Air for a target aircraft's jet engine runs aft beneath its 356 mm round body, and this part forms the floor and sides of that passage for 465 mm. At its front it meets an intake 200 mm wide that reaches 288 mm below the body's axis, with 68 mm lower corners; at its rear it meets a fairing 220 mm wide and 271 mm down, with 90 mm corners. A 2 mm aluminium wall, welded into this part 12 mm ahead of the rear joint, closes the passage and turns the air up through a window in the body, 140 mm wide and 160 to 425 mm from the front joint. Eight M5 blind nuts with heads 1 mm proud stand in the body at 30, 160, 290 and 420 mm from the front joint, 38° to 41.5° either side of the keel. At least 150 cm² must stay clear, under up to 32 kPa of ram pressure and with sea water inside after landing; 60 are made a year.

The part is a long open trough that changes size slowly, so it can be pressed in one stroke. A cast tool is cheap enough for 60 a year, and 2 mm 5052-H32 draws well and stands sea water. The blank is laser-cut; the rim, ends and holes are finished after pressing.

The section blends from one neighbour to the other and leaves about 210 cm² of clear area at the front and 190 at the rear. The large lower corners suit the press and keep the flats between them short. The pressure still bends the sheet: with the flanges taken as hinges, the keel at the front bears about 27 N mm per mm of length, or 27 / (2² / 6) = 41 MPa, against about 2 MPa of tension. 5052-H32 yields at about 160 MPa.

Flanges 18 mm wide follow the body on both sides, joined to the walls by 8 mm fillets. They stand 1.1 mm off the skin, so they lie on the nut heads, and a bead of sealant fills the gap.

Full ram pressure pushes down with 32 kPa × 0.22 × 0.465 m = 3.3 kN, or about 410 N for each of the eight screws. The walls pull up to 17 mm inboard of the nut heads' outer rims, on which the flanges pry, and the screws stand 5 mm from those rims. Each screw's tension is thus about 410 N × 17 / 5 = 1.4 kN, which is still modest for M5.

The flanges themselves are the weak spot. With the wall tops again taken as hinges, the pull bends the flange at each screw by 410 N × (17 − 5) mm = 4.9 N m. Spread over about 34 mm of flange, that is 4900 / (34 × 2² / 6) = 216 MPa, past yield, so as drawn the flanges can take a lasting bend at full ram pressure. A 3 mm strip of 5052-H32, 16 mm wide, must be added under the screw heads along each flange, with screws 4 mm longer. Shared by the cubes of the thicknesses, the bending is then about 74 MPa in the strip and 50 MPa in the flange.

The part in build123d (millimetres):

```python
"""Intake duct.

A station is a distance behind the tip of the aircraft's nose (y = -station); the front joint is at station 2230.
Heights (z) count upward from the body's axis.
"""

import math
from build123d import *

BODY_R = 178
SEAM = 0.5  # the gap between a cover and its neighbour
CLEARANCE = {2.5: 2.9, 3: 3.4, 4: 4.5, 5: 5.5, 6: 6.6, 8: 9}  # ISO 273, medium
OGIVE_END = 1100
OGIVE_R = 4800
TAPER_START = 2745
TAPER_R = 1800
TAPER_ANGLE = 9.7
BELLY_ROWS = [(2000, 72, -270, -187, 42, 22), (2060, 86, -285, -176, 52, 22), (2230, 100, -288, -120, 68, 22), (2460, 108, -280, -90, 82, 22),
              (2695, 110, -271, -80, 90, 22), (3000, 102, -255, -60, 90, 24), (3290, 85, -237, -25, 80, 36), (3420, 80, -229, -22, 76, 48),
              (3540, 77, -221, -34, 74, 60), (3670, 75, -209, -56, 73, 72)]
BELLY_JOINTS = (2000, 2230, 2695, 3290, 3540, 3670)
PAN_SHEET, PAN_GAP, PAN_FILLET, PAN_FLANGE, PAN_TRIM = 2, 1.1, 8, 18, 15  # the flange lies on the rivet nuts' heads and a bead of sealant
PAN_SCREWS = {"Intake duct": (2260, 130, 4), "Aft fairing": (2775, 120, 5)}  # first station, pitch, number a side
SIDES = (1, -1)


def sin(degrees):
    return math.sin(math.radians(degrees))


def cos(degrees):
    return math.cos(math.radians(degrees))


def clock(r, angle):
    return r * sin(angle), r * cos(angle)


def across(station):
    """The plane square to the body at a station; its normal points aft."""
    return Plane.XZ.offset(station)


def nose_r(station):
    return BODY_R - OGIVE_R + math.sqrt(OGIVE_R**2 - max(OGIVE_END - station, 0) ** 2)


def nose_slope(station):
    return math.degrees(math.asin(max(OGIVE_END - station, 0) / OGIVE_R))


def rear_slope(station):
    return min(math.degrees(math.asin(max(station - TAPER_START, 0) / TAPER_R)), TAPER_ANGLE)


def rear_r(station):
    slope = rear_slope(station)
    return BODY_R - TAPER_R * (1 - cos(slope)) - max(station - TAPER_START - TAPER_R * sin(slope), 0) * sin(slope) / cos(slope)


def belly_row(station):
    """The belly's sizes at any station, on a smooth curve through the rows."""
    k = min(max(sum(row[0] <= station for row in BELLY_ROWS) - 1, 0), len(BELLY_ROWS) - 2)
    before, a, b, after = (BELLY_ROWS[min(max(k + step, 0), len(BELLY_ROWS) - 1)] for step in (-1, 0, 1, 2))
    run = b[0] - a[0]
    t = (station - a[0]) / run
    return [(1 + 2 * t) * (1 - t) ** 2 * a[i] + t * t * (3 - 2 * t) * b[i] + t * (1 - t) ** 2 * run * (b[i] - before[i]) / (b[0] - before[0])
            - t * t * (1 - t) * run * (after[i] - a[i]) / (after[0] - a[0]) for i in range(1, 6)]


def flange_angle(station, run=0.0):
    """The angle from the keel of a point on a pan's flange, a run beyond its fillet."""
    r = rear_r(station) + PAN_GAP + PAN_SHEET
    return math.degrees(math.asin((belly_row(station)[0] + PAN_FILLET) / (r + PAN_FILLET)) + run / r)


def on_skin(station, angle, lift=0.0):
    """A place on the outside of the body, z pointing out."""
    x, z = clock(min(nose_r(station), rear_r(station)), angle)
    return Pos(x, -station, z) * Rot(0, angle, 0) * Rot(rear_slope(station) - nose_slope(station), 0, 0) * Pos(0, 0, lift)


def bores(places, d, depth):
    """Through holes that start just outside each place."""
    return [Solid.make_cylinder(d / 2, depth + 2, Plane(place * Pos(0, 0, -depth))) for place in places]


FLANGE_AT = {name: [on_skin(station, 180 - side * flange_angle(station, PAN_FLANGE / 2)) for station in range(first, first + pitch * count, pitch) for side in SIDES]
             for name, (first, pitch, count) in PAN_SCREWS.items()}


def belly_ends(k):
    return BELLY_JOINTS[k] + SEAM / 2 * bool(k), BELLY_JOINTS[k + 1] - SEAM / 2


def pan_profile(station, depth, flange=PAN_FLANGE):
    """Across a pan from rim to rim, depth under its outside: flange, fillet, side, bilge and keel."""
    half, bottom, _, lower, _ = belly_row(station)
    r, start, end = rear_r(station) + PAN_GAP + PAN_SHEET, flange_angle(station), flange_angle(station, flange)
    rim = math.degrees(math.asin(r * sin(end) / (r - depth)))  # trimmed along the press's stroke
    turns = [((0, 0), r - depth, rim, start), (((r + PAN_FILLET) * sin(start), -(r + PAN_FILLET) * cos(start)), PAN_FILLET + depth, 180 + start, 270),
             ((half - lower, bottom + lower), lower - depth, 90, 0)]
    starboard = [[Vector(x + radius * sin(a), -station, z - radius * cos(a)) for a in (first, (first + last) / 2, last)] for (x, z), radius, first, last in turns]
    arcs = starboard + [[Vector(-p.X, p.Y, p.Z) for p in arc[::-1]] for arc in starboard[::-1]]
    edges = []
    for k, arc in enumerate(arcs):
        edges += [Edge.make_three_point_arc(*arc), *([Edge.make_line(arc[2], arcs[k + 1][0])] if k in (1, 2, 3) else [])]
    return edges


def pan_stations(k):
    start, end = belly_ends(k)
    return [start - PAN_TRIM + (end - start + 2 * PAN_TRIM) * step / 12 for step in range(13)]


name = "Intake duct"
k = 1

start, end = belly_ends(k)
sections = []
for station in pan_stations(k):
    outer, inner = pan_profile(station, 0), pan_profile(station, PAN_SHEET)
    sections.append(Wire([*outer, Edge.make_line(outer[-1] @ 1, inner[-1] @ 1), *inner[::-1], Edge.make_line(inner[0] @ 0, outer[0] @ 0)]))
with BuildPart() as pan:
    add(Solid.make_loft(sections))
    split(bisect_by=across(start), keep=Keep.TOP)
    split(bisect_by=across(end), keep=Keep.BOTTOM)
    add(bores([at * Pos(0, 0, PAN_GAP + PAN_SHEET) for at in FLANGE_AT[name]], CLEARANCE[5], 2 * PAN_SHEET), mode=Mode.SUBTRACT)

result = pan.part
```
